Under each hull of a small catamaran hang a plastic rubbing strip, a skeg and two voltage sensors. Their fixings pass through a formed ASA bottom 4.2 mm thick, which is too soft to take nuts directly. This part lies inside, on the flat floor, and spreads their load.

Positions, as distance from the centre line and aft of midships, in mm:

- M5 screws: 428.8 / -375; 445.1 / -180; 453.6 / 30; 453.0 / 228; 444 / 285; 444 / 380. Each is tightened to 1.4 N m, under a 14 mm washer.
- Sensor fittings, M12 with two flats 10.5 mm apart facing fore and aft: 441.6 / -232; 453.9 / 185. They must not turn when their nuts are tightened from inside.
- The floor's outer corner starts to curve up about 467 mm out amidships, and about 444 mm out at the foremost screw.
- The fittings' threads allow up to 6 mm here.
- Wet bilge, 5 to 42 °C. Needed: 50 a year, port and starboard.

One strip can back all eight fixings, so I cut it on a CNC router, with a 3 mm cutter, from 5 mm ABS sheet and bond it to the floor. A laser would melt the edges and give off toxic fumes, hydrogen cyanide among them. ABS bonds well to the ASA bottom and does not corrode in the bilge.

At 1.4 N m an M5 screw pulls with about 1.4 / (0.2 × 0.005) = 1,400 N. Under the 14 mm washer that is some 11 MPa, which the sheet spreads into the thinner shell.

The strip is 40 mm wide and about 800 mm long, with round ends, and bends in a gentle arc along the row of fixings. Its centre lies 8 mm inboard of the sensors and the first four screws, and about 1 and 5 mm inboard of the last two. Centred on the row, its outer edge would ride up the curve at the chine.

The screws have 5.5 mm holes. The sensor holes are 12.2 mm round with flats 10.7 mm apart, so they hold the fittings against turning and nobody needs a spanner outside. The piece is flat, and turned over it fits the other hull.

CAD program (CadQuery, mm):

```python
"""Keelson."""

import cadquery as cq

THRUSTER_X = 444
STRIP_LINE = ((425, -410), (453, 0), (446, 395))
STRIP_SCREW_Y = (-375, -180, 30, 228)
SKEG_SCREW_Y = (285, 380)
ELECTRODE_Y = (-232, 185)
KEY_FLATS = 10.5
KEY_PLAY = 0.2
KEELSON_Y, KEELSON_INSET, KEELSON_W, KEELSON_T = (STRIP_SCREW_Y[0], 0, 385), 8, 40, 5  # spreads the load of strips and skegs
PORT_HOLE = 12.2
CLEAR = {3: 3.4, 4: 4.5, 5: 5.5, 6: 6.6}


def batten(table, both_sides=False):
    """The fair curve through a table of offsets."""
    table = dict(table)
    xs, ys = zip(*sorted({**{-k: v for k, v in table.items() if both_sides}, **table}.items()))
    gaps, bend = [b - a for a, b in zip(xs, xs[1:])], [0.0] * len(xs)
    for _ in range(40):
        for i, (a, b) in enumerate(zip(gaps, gaps[1:]), 1):
            kink = (ys[i + 1] - ys[i]) / b - (ys[i] - ys[i - 1]) / a
            bend[i] = (6 * kink - a * bend[i - 1] - b * bend[i + 1]) / (2 * (a + b))
        bend[0], bend[-1] = bend[1], bend[-2]

    def curve(x):
        i = min(max(sum(k <= x for k in xs) - 1, 0), len(gaps) - 1)
        b = (x - xs[i]) / gaps[i]
        a = 1 - b
        return a * ys[i] + b * ys[i + 1] + ((a ** 3 - a) * bend[i] + (b ** 3 - b) * bend[i + 1]) * gaps[i] ** 2 / 6
    return curve


strip_x = batten((y, x) for x, y in STRIP_LINE)


def keyed(d, thickness, play=0):
    """A fitting's thread with its two flats, or with play the hole for it."""
    flats = cq.Workplane("XY").rect(2 * d, KEY_FLATS + play).extrude(thickness / 2, both=True)
    return cq.Workplane("XY").circle(d / 2).extrude(thickness / 2, both=True).intersect(flats)


def make_keelson():
    spine = [cq.Vector(strip_x(y) - KEELSON_INSET, y, 0) for y in KEELSON_Y]
    arc = cq.Edge.makeThreePointArc(*spine)
    center, radius = arc.arcCenter(), arc.radius()

    def side(offset):
        """The spine's three points, moved away from the arc's centre."""
        points = [center + (p - center) * (1 + offset / radius) for p in spine]
        return [(p.x, p.y) for p in points]

    outer, inner = side(KEELSON_W / 2), side(-KEELSON_W / 2)
    screws = [(strip_x(y), y) for y in STRIP_SCREW_Y] + [(THRUSTER_X, y) for y in SKEG_SCREW_Y]
    keelson = (
        cq.Workplane("XY")
        .moveTo(*outer[0])
        .threePointArc(outer[1], outer[2])
        .tangentArcPoint(inner[2], relative=False)
        .threePointArc(inner[1], inner[0])
        .tangentArcPoint(outer[0], relative=False)
        .close()
        .pushPoints(screws)
        .circle(CLEAR[5] / 2)
        .extrude(KEELSON_T / 2, both=True)
    )
    key = keyed(PORT_HOLE, 2 * KEELSON_T, KEY_PLAY)
    for y in ELECTRODE_Y:
        keelson = keelson.cut(key.translate((strip_x(y), y, 0)))
    return keelson


result = make_keelson()
```
